Two hardened discs work six cam tails from either side, and both can turn freely on their rod. We need the piece between them that holds them apart and in line with the tails.

From the rear disc's face as datum: the front disc has a boss 57.94 mm across that starts at 2.5, and an 80 mm rim whose underside lies at 11.2. Six M5 screws on a 50 mm circle, the first at 15 degrees, pull the discs together. A 20 mm rod passes through.

The tails are 19.85 mm wide with square edges, at 30 degrees and every 60 after, and reach in to radius 30. The set floats 0.25 mm each way, and each tail may shift 0.08 sideways. The housing bore is 102 mm. The discs carry the cam forces. 120 a year.

Since the discs take the cam forces, this piece only has to be clamped and keep its shape. C45, turned and slotted, then nickel plated, is enough; it needs no hardening.

A 2.5 mm floor sits between rear disc and boss and sets their distance. Above it a 58 mm bore centres the boss. The step under the rim stops 0.3 mm short, so the clamping force goes through the floor alone.

Six slots, 20.8 mm wide, let the tails through from outside. That is 0.47 mm on each side; float and tail shift use 0.33, so about 0.15 remains along the sides, yet the set cannot turn away from them. The slots end at radius 28, short of the screw holes and 2 mm clear of the tails. Their corners have a radius of 2 mm, which leaves about 0.15 there too. Corners of 3.2 mm are too round: the tails' square edges clear them by only 0.2 mm, float and tail shift use 0.32 there, and so a tail can catch by about 0.1 mm.

The outside is 90 mm, which leaves a 4.7 mm wall around the rim and 6 mm to the housing.

CAD program (FreeCAD, mm):

```python
"""Driver guide."""

import math
import FreeCAD as App
import Part
from FreeCAD import Vector

CLEARANCE = {3: 3.4, 5: 5.5, 6: 6.6, 8: 9, 16: 17.5}
LEAD = 0.5  # lead-in chamfer of seats and spigots
DRIVER_D = 90
FLOAT = 0.25
GUIDE_T, GUIDE_FLOOR_T, GUIDE_SLOT_W, GUIDE_SLOT_R, GUIDE_SLOT_CORNER = 13.5, 2.5, 20.8, 28, 2  # a clamped spacer that the cap centres; it carries no cam load, and its slot corners clear the tails' square edges
CAP_D = 80
CAP_T = 13
CAP_RIM_T = 4.3
CAP_BOSS_D = 58
CAP_GAP = 0.3
DRIVER_SCREW_R = 25
DRIVER_SCREW_START = 15
DRIVER_SCREW_M = 5
ROD_END_D = 20
DRIVER_BORE = ROD_END_D + 2 * FLOAT
CAM_ANGLES = [30 + 60 * k for k in range(6)]
Z_AXIS = Vector(0, 0, 1)


def polar(r, angle):
    return r * math.cos(math.radians(angle)), r * math.sin(math.radians(angle))


def circle_of(r, angles, z=0):
    return [Vector(*polar(r, a), z) for a in angles]


def half_section(*corners):
    """The half section of a turned piece, from corners (diameter, z)."""
    points = [Vector(d / 2, 0, z) for d, z in corners]
    return Part.Face(Part.makePolygon(points + points[:1]))


def hole(d, depth, top):
    return Part.makeCylinder(d / 2, depth, top - Vector(0, 0, depth))


def driver_screws(z):
    return circle_of(DRIVER_SCREW_R, [DRIVER_SCREW_START + 60 * k for k in range(6)], z)


step_d, step = CAP_D + 2 * CAP_GAP, GUIDE_FLOOR_T + CAP_T - CAP_RIM_T - CAP_GAP
section = half_section(
    (DRIVER_BORE, 0), (DRIVER_D, 0), (DRIVER_D, GUIDE_T), (step_d, GUIDE_T), (step_d, step), (CAP_BOSS_D + 2 * LEAD, step), (CAP_BOSS_D, step - LEAD),
    (CAP_BOSS_D, GUIDE_FLOOR_T), (DRIVER_BORE, GUIDE_FLOOR_T))
section.rotate(Vector(), Z_AXIS, CAM_ANGLES[0])  # the seam of the turned faces falls in a slot
guide = section.revolve(Vector(), Z_AXIS, 360)

# the cams' tails run in these slots
slot = Part.makeBox(DRIVER_D - 2 * GUIDE_SLOT_R, GUIDE_SLOT_W, GUIDE_T, Vector(GUIDE_SLOT_R, -GUIDE_SLOT_W / 2, 0))
slot = slot.makeFillet(GUIDE_SLOT_CORNER, [e for e in slot.Edges if e.BoundBox.ZLength > GUIDE_T / 2])
slots = [slot.rotated(Vector(), Z_AXIS, a) for a in CAM_ANGLES]

holes = [hole(CLEARANCE[DRIVER_SCREW_M], GUIDE_FLOOR_T, p) for p in driver_screws(GUIDE_FLOOR_T)]

result = guide.cut(slots + holes).removeSplitter()
Part.show(result)
```
